A hand crank turns a steel M14 × 2 screw that moves a breaker in and out of its cradle. This part travels 50 mm along the screw and pulls two links with up to 1.5 kN in all: the breaker itself takes 1 kN, but the links pull its crank at a slant as it comes home. It must not turn with the screw.

Distances are across the breaker from the screw's axis. The links are 4 mm thick with 8 mm holes, and lie at 12.3 to 16.3 on both sides. On the inner side a fixed steel plate lies from 17 to 21, with a slot 8.1 wide along the travel. On the outer side two thin levers sense the position: one from 20 to 22, with notches 6.6 wide, the other from 47.7 to 49.3, with a slot 5.2 wide. Both are moved or blocked by this part and load it lightly.

The outer link needs securing; the inner one is trapped by the plate. It is greased once, for life. Yearly quantity: 3,000.

Everything that this nut touches lies on one cross axis, so it is a turned part with the thread tapped across it. Phosphor bronze runs well on the steel screw with one greasing.

The body is 24 mm in diameter and 24 long. The M14 thread passes through its middle with about 20 to 24 mm of engagement and leaves 5 mm of metal at each end.

A 7.94 mm trunnion on each side carries a link. With 750 N acting 2.3 mm from the body, bending is 1.73 N·m, or about 35 MPa. The inner trunnion goes on to 21 mm and runs in the plate's slot, which stops the nut turning. The outer one has a 6 mm groove just beyond the link for an E-clip.

From 19 mm outward the trunnion drops to 5 mm and runs to 52.5. That thin pin enters the first lever's notches and fits the second one's 5.2 mm slot.

The model, in OpenSCAD:

```openscad
// Travelling nut. One trunnion runs in the side plate's slot; the other goes on to the position indicator.

$fn = 96;

RUN = 0.06;
E_CLIP = [6, 0.7];  // DIN 6799: groove, thickness
POINTER_X = -105.5;
SOCKET_X = -57;
PLATE_IN = 36;
LEAD_D = 14;

TRUNNION_D = 8 - RUN;
NUT_D = 24;
CLIP_FACE = -16.5;

// A turned body along x from start; each step is [diameter, where it ends]. Both ends are chamfered.
module turned(start, steps, edge = 0.3) {
    last = len(steps) - 1;
    first_r = steps[0][0] / 2;
    last_r = steps[last][0] / 2;
    end = steps[last][1];
    rotate([0, 90, 0])
        rotate_extrude()
            polygon([
                [0, start],
                [first_r - edge, start],
                [first_r, start + edge],
                for (i = [0 : last - 1], j = [i, i + 1]) [steps[j][0] / 2, steps[i][1]],
                [last_r, end - edge],
                [last_r - edge, end],
                [0, end]
            ]);
}

difference() {
    turned(POINTER_X - SOCKET_X - 4, [
        [5, -19],
        [TRUNNION_D, CLIP_FACE - E_CLIP[1] - 0.05],
        [E_CLIP[0], CLIP_FACE],  // the E-clip's groove
        [TRUNNION_D, -NUT_D / 2],
        [NUT_D, NUT_D / 2],
        [TRUNNION_D, -PLATE_IN - SOCKET_X]
    ]);
    rotate([90, 0, 0])
        cylinder(d = LEAD_D, h = NUT_D + 2, center = true);
}
```
